Each of two bottom doors in a bait boat hangs from a bar under the flat tunnel roof; the same bar, turned round, serves both sides, so we need 600 a year. The datum is the hinge axis, 3.2 mm below the roof.

A 3 mm rod carries the door, which is 102 mm long and 1 mm thick, with a curled edge of 2.65 mm outer radius. Shut, the door lies inboard with its underside 1.65 mm above the axis, and it must stop after swinging down 90 degrees. Two 2.9 mm screws go up into the roof 14 mm outboard of the axis and 25 mm each side of the middle. The roof is flat to 23 mm outboard, and beyond the door's ends other parts come within 6 mm inboard of the axis. The door carries 7.5 N of bait, in gritty fresh water.

Lugs, foot and door stop in one piece would need several setups to machine, so at this volume I print it in ASA, with the roof face down on the bed.

Two lugs 7.2 mm long stand 102.6 mm apart and leave the door 0.3 mm at each end. They reach 5 mm inboard of the axis, inside the 6 mm allowed. The rod's hole is 3.4 mm, loose enough for grit, with 1.5 mm of plastic between it and the roof.

A foot 3.6 mm thick takes the screws and ends 20 mm outboard, still on the flat. A spine 8 mm high joins the lugs, 0.6 mm clear of the turning curl.

The stop is a post 20 mm wide in the middle. Its face stands 1.65 mm inboard of the axis, just where the door's back arrives at 90 degrees, and meets it from 9 to 16 mm below the axis.

CAD program (CadQuery, mm):

```python
"""Hinge bar. Its origin lies on the hinge axis. The post in the middle stops the open flap."""

import cadquery as cq

ROOF_Z = 54
CLEAR_D = 3.4
FLAP_L = 102
FLAP_T = 1
CURL_R = 1.65
HINGE_Y = 46
HINGE_Z = ROOF_Z - 3.2
ROD_HOLE = 3.4
LUG_L, LUG_H, LUG_PLAY, BAR_BACK, BAR_SPINE, FOOT_T, BAR_PITCH, BAR_SCREW_Y = 7.2, 8, 0.3, 20, 5, 3.6, 50, 60
BAR_L = FLAP_L + 2 * (LUG_PLAY + LUG_L)
LUG_HALF, LUG_R, STOP_W, STOP_H, STOP_BACK = 5, 3, 20, 16, (3, 12)

top, clear = ROOF_Z - HINGE_Z, CURL_R + FLAP_T + 0.6
stop = -CURL_R

foot = (
    cq.Workplane("XY", origin=(0, clear, top - FOOT_T))
    .box(BAR_L, BAR_BACK - clear, FOOT_T, centered=(True, False, False))
)
spine = (
    cq.Workplane("XY", origin=(0, clear, top - LUG_H))
    .box(BAR_L, BAR_SPINE, LUG_H, centered=(True, False, False))
)
lug = (
    cq.Workplane("YZ", origin=(BAR_L / 2, 0, 0))
    .polyline([(-LUG_HALF, top), (-LUG_HALF, top - LUG_H), (clear + BAR_SPINE, top - LUG_H), (BAR_BACK, top - FOOT_T), (BAR_BACK, top)])
    .close()
    .extrude(-LUG_L)
    .edges("|X and <Y and <Z")
    .fillet(LUG_R)
)
post = (
    cq.Workplane("YZ")
    .polyline([(clear, top), (clear, -clear), (stop, stop - 2 * clear - 1), (stop, -STOP_H), (STOP_BACK[0], -STOP_H), (STOP_BACK[1], top)])
    .close()
    .extrude(STOP_W / 2, both=True)
)
rod = cq.Workplane("YZ").circle(ROD_HOLE / 2).extrude(BAR_L / 2, both=True)

result = (
    foot.union(spine)
    .union(lug)
    .union(lug.mirror("YZ"))
    .union(post)
    .cut(rod)
    .copyWorkplane(cq.Workplane("XY", origin=(0, BAR_SCREW_Y - HINGE_Y, top)))
    .pushPoints([(k * BAR_PITCH / 2, 0) for k in (-1, 1)])
    .hole(CLEAR_D)
)
```
